- This layer closes the outside of a low-voltage foil coil: it holds down the last turn and the outgoing lead bar.
- Positions in mm from the core limb's axis; heights from the coil's middle.
- Last turn: outside radius 144 about centres at y −45 and 70, straight between them, with a flat at y 196.
- Lead bar: 100 wide and 8 thick, lying on that flat up to y 204.
- Foil ends at ±382.5, the coil's resin seals at ±417.5.
- Resin support blocks reach into the gap outside the coil at both ends; their tabs begin at radius 145.5 about the same centres.
- Silicone pads press lightly on the straight sides near the top.
- Cooling air rises past the outside. Class F insulation, 3 kV test, −25 to 40 °C, dust.
- Three coils in each of 300 units: 900 a year.

Without a wrap, the foil's outer end and the bar welded to it would be free to lift. Glass cloth is wound tight over both and baked with the coil, which makes it one solid sleeve with no clamp or metal band that could form a shorted turn.

The support blocks leave 145.5 − 144 = 1.5 mm outside the last turn. The binding takes 1 mm of it, so 0.5 stays free for the tabs to enter. A thin layer also adds little resistance to the heat that leaves through the coil's outer face.

At the rear its inside flat lies at y 204, directly on the lead bar, so the cloth presses the bar against the foil. The flat runs into the round through 10 mm inside corners.

It is 835 high, the same as the sealed coil, and so covers the foil edges by 35 at each end.

The part in CadQuery (millimetres):

```python
"""LV binding. Holds the last turn and the phase bar down."""

import cadquery as cq

PITCH = 450
FRONT_C = -45
REAR_C = 70
COIL_H = 835
LV_R, LV_FLAT, LV_CORNER = 105, 157, 10  # inside the foil, with a flat for the bars; the gap to the HV winding sets about 6% impedance
LV_PACKS = {"Inner": (0, 7), "Middle": (15, 23), "Outer": (31, 39)}  # built out from the former
LV_BUILD = LV_PACKS["Outer"][1]
BINDING_T = 1
BAR_T = 8


def oblong(r, height):
    return (
        cq.Workplane("XY")
        .center(0, (FRONT_C + REAR_C) / 2)
        .slot2D(REAR_C - FRONT_C + 2 * r, 2 * r, 90)
        .extrude(height / 2, both=True)
    )


def flatted(r, back, corner, height):
    """An oblong with a flat at y = back, where the bars lie."""
    behind = (
        cq.Workplane("XY")
        .box(PITCH, PITCH, 2 * height, centered=(True, False, True))
        .translate((0, back, 0))
    )
    return oblong(r, height).cut(behind).edges("|Z").edges(">Y").fillet(corner)


r = LV_R + LV_BUILD
back = LV_FLAT + LV_BUILD + BAR_T
thick = BINDING_T

result = flatted(r + thick, back + thick, LV_CORNER + thick, COIL_H).cut(
    flatted(r, back, LV_CORNER, COIL_H)
)
```
